A small toothed-belt pulley has a flange on one side only. The part wanted here closes the other side, so that the belt can't climb off.

- The pulley is aluminium. Its toothed rim is 27.5 mm across and 11 mm wide; beyond it a hub of 18.04 mm runs on for 10 mm.
- An M4 set screw enters the hub with its centre 5 mm from the rim and must stay reachable.
- The belt is 9 mm wide; its back runs at 30.9 mm diameter.
- The part turns with the pulley at 60 rpm and meets only the light side force of a wandering belt.
- It is fitted once and never removed.
- 100 a year, dry indoor use.

With so little load, a plain ring held by its own fit is enough. An 18 mm bore on the 18.04 mm hub gives 0.04 mm of interference, and a small chamfer starts it straight.

The outside is 32.5 mm, 0.8 mm a side above the belt's back, so the belt meets a full wall and not an edge. The thickness is 2 mm: the set screw's hole begins 3 mm from the rim, which leaves 1 mm free.

Aluminium 6061 matches the pulley, so the fit doesn't change with temperature. The ring is turned and bored in one chucking, which keeps its face square to the bore, and then parted off.

The part in build123d (millimetres):

```python
"""Pulley flange. Pressed on to the motor pulley's hub, so that the belt can't climb off."""

import math
from build123d import *

BELT_PITCH = 5
BELT_CORD = 0.57
SPROCKET_TEETH = 18
PULLEY_RIM = 2
SPROCKET_HUB = 18
UP, DOWN, LEFT, RIGHT, FRONT, BACK = (Vector(v) for v in ((0, 0, 1), (0, 0, -1), (-1, 0, 0), (1, 0, 0), (0, -1, 0), (0, 1, 0)))
STANDING = (Align.CENTER, Align.CENTER, Align.MIN)


def facing(point, way):
    """A place at the point whose z runs that way."""
    return Plane(point, z_dir=way).location


def boss(points, way, d, height, mode=Mode.ADD):
    with Locations(*[facing(point, way) for point in points]):
        Cylinder(d / 2, height, align=STANDING, mode=mode)


def drill(points, way, d, depth, sink=0):
    """Holes in a face that looks that way, with a 90 degree countersink of diameter sink."""
    boss(points, -way, d, depth, Mode.SUBTRACT)
    if sink:
        with Locations(*[facing(Vector(point) + way * 0.5, -way) for point in points]):
            Cone(sink / 2 + 0.5, d / 2 - 0.2, (sink - d) / 2 + 0.7, align=STANDING, mode=Mode.SUBTRACT)


def pulley_radius(count):
    return count * BELT_PITCH / 2 / math.pi - BELT_CORD


with BuildPart() as flange:
    boss([(0, 0, 0)], UP, 2 * pulley_radius(SPROCKET_TEETH) + 5, PULLEY_RIM)
    drill([(0, 0, 0)], DOWN, SPROCKET_HUB, PULLEY_RIM, SPROCKET_HUB + 0.6)

result = flange.part
```
